- Job: one of three members that tie the two side rails of a small delivery vehicle's frame together and carry the floor of its cargo bin.
- Rails: inner faces 370 mm apart; 40 mm high, with top and bottom flush with this member.
- Above: the bin's floor rests on the top face. M6 screws come down 120 mm either side of the middle.
- Below: a splash pan lies against the bottom face, with M6 screws at the same two places. There is no access for loose nuts on either side.
- All three members must be interchangeable, though only one position uses every screw.
- Load: 40 kg of cargo at three times its weight, 1,200 N, taken at the middle of one member.
- Wheels: the two rear wheels hang on plates welded to the rails' outer faces, midway between two of the members. Each tyre's middle is 105 mm outside its rail's middle, so the wheels bend these members too. Vehicle and cargo weigh 132 kg, also taken three times.
- Road spray from below.
- 150 a year.

The member is a short beam that needs threads in both faces. I take 20 × 40 × 2 mm S235 tube, which welds to the rails and matches their height.

With 1,200 N at mid-span, the moment is 1,200 × 370 / 4 = 111 N m. The wheels add to it. Even if the two rear wheels carried the whole 132 kg, each would push up with about 2,000 N at three times the weight. That makes 2,000 × 105 = 210 N m, which two members share, 105 N m each. The sum of 216 N m, divided by 2,090 mm³, is 103 MPa, against a yield of 235 MPa. At the nut holes, 65 mm from the rails, 144 N m on the 1,430 mm³ that they leave is 101 MPa.

Each face gets two 9 mm holes for M6 rivet nuts, countersunk to 10 mm so that the nuts lie flush and the bin and pan sit flat. The nuts are 13 mm long, so an upper and a lower one share the 40 mm height with 14 mm between them.

All members get all four holes, which makes them one part. The holes also vent the tube while its ends are welded shut. The work is two square saw cuts and drilling from both sides.

The part in CadQuery (millimetres):

```python
"""Cross member."""

import cadquery as cq

SIDES = (-1, 1)  # left, right
RIVET_NUT = {5: (7, 11, 8), 6: (9, 13, 10)}  # hole, length, small countersunk head
RAIL_Y = 195
RAIL = (20, 40, 2, 3)  # tubes: width, height, wall, corner radius
CROSS_L = 2 * RAIL_Y - RAIL[0]
LINER_SCREW_Y = 120


def nut_seats(body, face, points, d, depth):
    """Holes in which rivet nuts lie flush."""
    hole, _, head = RIVET_NUT[d]
    return body.faces(face).workplane().pushPoints(points).cskHole(hole, head, 90, depth=depth)


def cut_tube(size, length, nuts, d):
    """A tube along x, centred on the origin, with seats for rivet nuts."""
    width, height, wall, radius = size
    bore = (
        cq.Workplane()
        .box(length, width - 2 * wall, height - 2 * wall)
        .edges("|X")
        .fillet(radius - wall)
    )
    tube = cq.Workplane().box(length, width, height).edges("|X").fillet(radius).cut(bore)
    for face in (">Z", "<Z"):
        tube = nut_seats(tube, face, nuts, d, wall + 1)
    return tube


CROSS_NUTS = [(s * LINER_SCREW_Y, 0) for s in SIDES]

result = cut_tube(RAIL, CROSS_L, CROSS_NUTS, 6)
```
